A rotary actuator turns a small suction finger through 90° by way of two equal cranks, each 22 mm long. This part joins the crank pins, and both cranks must turn through the same angle. The finger's pivot lies 125 mm to the side of the actuator's axis and 18 mm below it. The pins are shoulder screws with a 5 mm shoulder, 6 mm long, and the part has to turn freely on them. The actuator gives 0.3 N m, and in the worst position the crank stands at 33° to the line between the pins. Twelve are needed each year, for dry indoor use.

Equal angles need a parallelogram, so the distance between the holes must equal that between the axes: √(125² + 18²) = 126.3 mm.

The worst force is 0.3 N m / (22 mm x sin 33°) = 25 N. Across a hole, a bar 12 mm wide and 5 mm thick has 35 mm² left, so it sees 0.7 MPa. The size comes from the pins instead. A thickness of 5 mm leaves 1 mm of side play on the 6 mm shoulders, and a width of 12 mm leaves 3.5 mm of metal round each hole.

The outline, a straight bar with round ends, is laser-cut from aluminium plate. A laser-cut hole is too rough for a bearing, so both are drilled and reamed to 5 mm in a jig, which also fixes their distance.

The model, in CadQuery:

```python
"""Near swing link."""

import math
import cadquery as cq

GRID = 40
LEG_Z = 70
LEG_LENGTH = 795
RAIL_Z = LEG_Z + LEG_LENGTH
AXIS_Z = RAIL_Z + GRID
BELT_T = 2.25
PULLEY_D = 79.5
BELT_R = PULLEY_D / 2 + BELT_T
SLAT_T = 2
FACING_T = 3
CLEAT_T = 2
WORK_Z = AXIS_Z + BELT_R + CLEAT_T + SLAT_T + FACING_T
TRAY_HEIGHTS = {"near": 100, "far": 55}
LIP_ZS = {side: WORK_Z + height for side, height in TRAY_HEIGHTS.items()}
SLIDE_STROKE = 20
ROTARY_AT = (293, 1110)
ROD_LINK_T = 5
ROD_LINK_WIDTH = 12
LINK_PIN = (5, 6, 8)
FINGER_Y = 168
FINGER_RISE = 18

side = "near"
length = math.hypot(FINGER_Y - ROTARY_AT[0], LIP_ZS[side] + FINGER_RISE + SLIDE_STROKE - ROTARY_AT[1])

result = (
    cq.Workplane("XY")
    .center(length / 2, 0)
    .slot2D(length + ROD_LINK_WIDTH, ROD_LINK_WIDTH)
    .extrude(ROD_LINK_T)
    .pushPoints([(-length / 2, 0), (length / 2, 0)])
    .circle(LINK_PIN[0] / 2)
    .cutThruAll()
)
```
